Two gears behind a plate turn the cap gripper of a refuelling robot. They need a cover, and the same cover holds the camera box off the plate.

Datum: the plate's rear face and the motor axis. x is sideways, y is up.
- Gears: 48 mm across the tips, one on the motor axis and one 45 mm below it, reaching 18 mm behind the plate.
- A 22 mm shaft leaves rearward on the motor axis.
- On the lower axis an air union leaves through a rubber grommet made for a 20 mm hole in a 3 mm panel.
- The plate has holes for M4 screws from the front at x −25 and +24, y −68.
- Two M5 screws pass from the plate into the camera box at x −25 and −3, y 39. The box's face stands 24 mm behind the plate.
- The box with its camera weighs under 1 kg.
- Splash and dust; no sealing asked. 100 a year.

The cover is a 24 mm thick block of 6061, so its thickness is also the distance at which the camera box stands. A folded sheet cover would need separate spacers for that. At a hundred a year, milling the pocket from plate needs no tool of its own.

The pocket is a 51 mm wide slot round both gear axes, 1.5 mm clear of the teeth, and 21 mm deep. That leaves a 3 mm floor, which is the panel that the grommet snaps into. The other floor hole is 23 mm, half a millimetre clear of the shaft all round.

The M4 threads sit in the solid lower corners outside the slot's round end. The M5 screws run through the solid top, so they clamp plate, cover and box as one stack and the thin floor carries none of the box's weight.

CAD program (FreeCAD, mm):

```python
"""Gear cover. The motor axis is x = y = 0, and z runs forward: the plate's rear face lies at z = 302, the camera box's face at z = 278."""

import math
import FreeCAD as App
import Part
from FreeCAD import Vector

Z = Vector(0, 0, 1)
PITCH = {3: 0.5, 4: 0.7, 5: 0.8, 6: 1, 8: 1.25, 10: 1.5, 12: 1.75}
CLEAR = {3: 3.4, 4: 4.5, 5: 5.5, 6: 6.6, 8: 9, 10: 11}


def drilled(at, d, depth):
    """A through hole's room, from its mouth down."""
    return Part.makeCylinder(d / 2, depth + 1, at, -Z)


def tapped(at, m, length):
    """A blind tapped hole's room, the thread at its major diameter."""
    r = (m - PITCH[m]) / 2
    depth = length + 3 * PITCH[m]
    return [
        Part.makeCylinder(m / 2, length, at, -Z),
        Part.makeCylinder(r, depth, at, -Z),
        Part.makeCone(r, 0, 0.6 * r, at - Z * depth, -Z),
    ]


SHAFT_D = 22
MODULE = 1.5
TEETH = 30
CROSS_Z, CROSS_T, CROSS_TOP, GUARD_BOX, COVER_FAR, COVER_NEAR = 302, 10, 46, 24, -31, 29  # cross plate; the gear cover behind it
BOX_FAR = -40
BOX_NEAR = 12
COVER_Z = CROSS_Z - GUARD_BOX
SPINDLE_AT = Vector(0, -MODULE * TEETH, 0)
WINDOW_X = (BOX_FAR + BOX_NEAR) / 2

COVER_SCREW_M, COVER_SCREW_LENGTH = 4, 20
COVER_SCREWS = [Vector(x, SPINDLE_AT.y - 23, CROSS_Z) for x in (COVER_FAR + 6, COVER_NEAR - 5)]
BOX_SCREW_M = 5
BOX_SCREWS = [Vector(WINDOW_X + x, CROSS_TOP - 7, CROSS_Z) for x in (-11, 11)]
GEAR_ROOM, COVER_FLOOR = MODULE * (TEETH + 2) + 3, 3  # the gears' pocket
GROMMET_HOLE = 20


def gear_room():
    r, y, z = GEAR_ROOM / 2, SPINDLE_AT.y, COVER_Z + COVER_FLOOR
    outline = Part.Wire([
        Part.Arc(Vector(r, 0, z), Vector(0, r, z), Vector(-r, 0, z)).toShape(),
        Part.LineSegment(Vector(-r, 0, z), Vector(-r, y, z)).toShape(),
        Part.Arc(Vector(-r, y, z), Vector(0, y - r, z), Vector(r, y, z)).toShape(),
        Part.LineSegment(Vector(r, y, z), Vector(r, 0, z)).toShape(),
    ])
    return Part.Face(outline).extrude(Z * (GUARD_BOX - COVER_FLOOR))


def gear_cover_holes():
    floor = Z * (COVER_Z + COVER_FLOOR)
    engaged = COVER_SCREW_LENGTH - CROSS_T + 2 * PITCH[COVER_SCREW_M]
    holes = []
    for at in COVER_SCREWS:
        holes += tapped(at, COVER_SCREW_M, math.ceil(engaged))
    holes += [drilled(at, CLEAR[BOX_SCREW_M], GUARD_BOX) for at in BOX_SCREWS]
    holes.append(drilled(floor, SHAFT_D + 1, COVER_FLOOR))
    holes.append(drilled(SPINDLE_AT + floor, GROMMET_HOLE, COVER_FLOOR))
    return holes


def make_gear_cover():
    bottom = SPINDLE_AT.y - 29
    cover = Part.makeBox(COVER_NEAR - COVER_FAR, CROSS_TOP - bottom, GUARD_BOX, Vector(COVER_FAR, bottom, COVER_Z))
    for x, y, size in ((COVER_FAR, bottom, 5), (COVER_NEAR, bottom, 5), (COVER_NEAR, CROSS_TOP, 26), (COVER_FAR, CROSS_TOP, 5)):
        middle = Vector(x, y, COVER_Z + GUARD_BOX / 2)
        cover = cover.makeFillet(size, [e for e in cover.Edges if e.CenterOfMass.distanceToPoint(middle) < 0.001])
    cover = cover.cut(gear_room())
    for hole in gear_cover_holes():
        cover = cover.cut(hole)
    return cover.removeSplitter()


result = make_gear_cover()
Part.show(result)
```
